Your part is the knob that sets a dive watch and locks its opening shut. Cold, wet fingers must be able to unscrew it. 1,500 a year, sea water, 25 bar test.

Distances are outward from the case's flank:

- A fixed tube carries thread M4.5 × 0.35 from 0 to 1.075, then a 4.05 nose ending at 2.2, with a 2.73 bore. Shut, the crown stops on that end and stays 0.2 off the flank.
- A 2.5 × 0.5 O-ring seals crown to tube end, squeezed about 20%.
- A pipe, 2.63 h7 and 7.5 long, is fixed in the crown and slides in the tube. Its inner end is at -3.5 when shut. A spring inside it pushes on the crown with 5 N.
- Guards either side leave 6.4 mm and reach out to 2.2.

Pulling to set takes up to 10 N. Stay within 5.5 of the flank.

Six millimetres across leaves 0.2 to each guard. The 3.2 mm rim stands 1.2 past the guards for the fingers, and 24 flutes, 0.14 deep, give grip. The domed end, 4.4 from the underside, won't catch sleeves.

It is turned from 316 on a stub, tapped and fluted, then domed. The inside steps down so that each bore can be cut from the open end:

- thread M4.5 for 1.45, with 0.55 of plain bore behind it for the tap to run into;
- a floor at 2.0, which lands on the tube's end and sets the 0.2 gap;
- a recess 3.75 across and 0.4 deep, which squeezes the 0.5 O-ring by 20% and no further, however hard the crown is tightened;
- a 2.6 seat down to 3.8, which grips the pipe over 1.4 mm, 0.01 to 0.03 tight.

At 25 bar, the water puts at most 71 N on the floor's contact ring, 3.75 to 4.05 across: 39 MPa. Fingers that tighten the crown with 0.1 N·m add about 140 N, at a friction of 0.15: some 115 MPa in all, against about 205 at which 316 yields.

The model, in OpenSCAD:

```openscad
// Crown. z = 0 is its underside, 0.2 off the case's flank when shut; z points outward.

$fn = 96;

CROWN_D = 6;
CROWN_H = 3.2;
DOME_D = 5.6;
DOME_H = 1.2;
FLUTES = 24;
FLUTE_D = 1;
FLUTE_DEPTH = 0.14;
CROWN_THREAD = 4.5;
CROWN_PITCH = 0.35;
CROWN_TAP = 1.45;
CROWN_DEPTH = 2;
CROWN_GLAND_D = 3.75;
CROWN_GLAND_H = 0.4;
PIPE_SEAT_D = 2.6;
PIPE_SEAT_Z = 3.8;

r = CROWN_D / 2;
core = (CROWN_THREAD - CROWN_PITCH) / 2;
top = CROWN_H + DOME_H;
dome_r = (pow(DOME_D / 2, 2) + pow(DOME_H, 2)) / (2 * DOME_H);
dome_angle = asin(DOME_D / 2 / dome_r);
dome_steps = 24;
eps = 0.01;

module crown() {
    rotate_extrude()
        polygon(concat(
            [[0, 0], [r, 0], [r, CROWN_H], [DOME_D / 2, CROWN_H]],
            [for (i = [1 : dome_steps - 1])
                let (a = dome_angle * (1 - i / dome_steps))
                [dome_r * sin(a), top - dome_r + dome_r * cos(a)]],
            [[0, top]]
        ));
}

module bores() {
    for (bore = [
        [CROWN_THREAD / 2, CROWN_TAP],
        [core, CROWN_DEPTH],
        [CROWN_GLAND_D / 2, CROWN_DEPTH + CROWN_GLAND_H],
        [PIPE_SEAT_D / 2, PIPE_SEAT_Z]
    ])
        translate([0, 0, -eps])
            cylinder(r = bore[0], h = bore[1] + eps);
}

module flutes() {
    for (i = [0 : FLUTES - 1])
        rotate([0, 0, i * 360 / FLUTES])
            translate([r - FLUTE_DEPTH + FLUTE_D / 2, 0, -eps])
                cylinder(d = FLUTE_D, h = CROWN_H + 2 * eps);
}

difference() {
    crown();
    bores();
    flutes();
}
```
